A safety fence round a machine stands on steel posts. Each post needs a foot that joins it to a concrete floor. Datum: the post's axis and the floor.

- Post: square tube, 50 x 50 x 3 mm, standing upright on the foot.
- One or two ribs, 6 mm thick, run 32 mm outward from the post's faces that look into and out of the fenced area. They stand on the foot too.
- Worst load: a person pushes with 500 N at 1.2 m height, square to the fence, which makes 600 N m at the floor.
- The floor's holes are drilled on site, so the foot needs some play.
- Indoors; the post and foot are coated together.
- 16 posts in a fence, 640 feet a year.

The push tips the post across the fence line, so the plate is longer that way: 150 x 100 mm. It is laser cut from 10 mm mild steel, which welds easily to the post. The corners are rounded to 8 mm, and the plate is tumbled.

Four 14 mm holes, 116 x 66 mm apart, take concrete screws of 12.5 mm over the thread. That leaves 1.5 mm of play. The plate tips about its far edge, 133 mm from the loaded pair of screws, so they hold 600 / 0.133 = 4.5 kN together.

The floor presses back at that edge, 50 mm outside the post's face. Without any help from the ribs this bends the 100 x 10 mm section with 4,500 x 50 / 1,667 = 135 MPa, under the steel's 235. The holes also leave room for the screws' heads beside the ribs.

CAD program (CadQuery, mm):

```python
"""Post foot."""

import cadquery as cq

FOOT_PLATE, FOOT_ANCHORS, FOOT_THICK = (150, 100), (116, 66), 10
ANCHOR_HOLE = 14


def make_post_foot():
    return (
        cq.Workplane("XY")
        .rect(*FOOT_PLATE)
        .extrude(FOOT_THICK)
        .edges("|Z")
        .fillet(8)
        .faces(">Z")
        .workplane(origin=(0, 0, FOOT_THICK))
        .rarray(*FOOT_ANCHORS, 2, 2)
        .hole(ANCHOR_HOLE)
    )


result = make_post_foot()
```
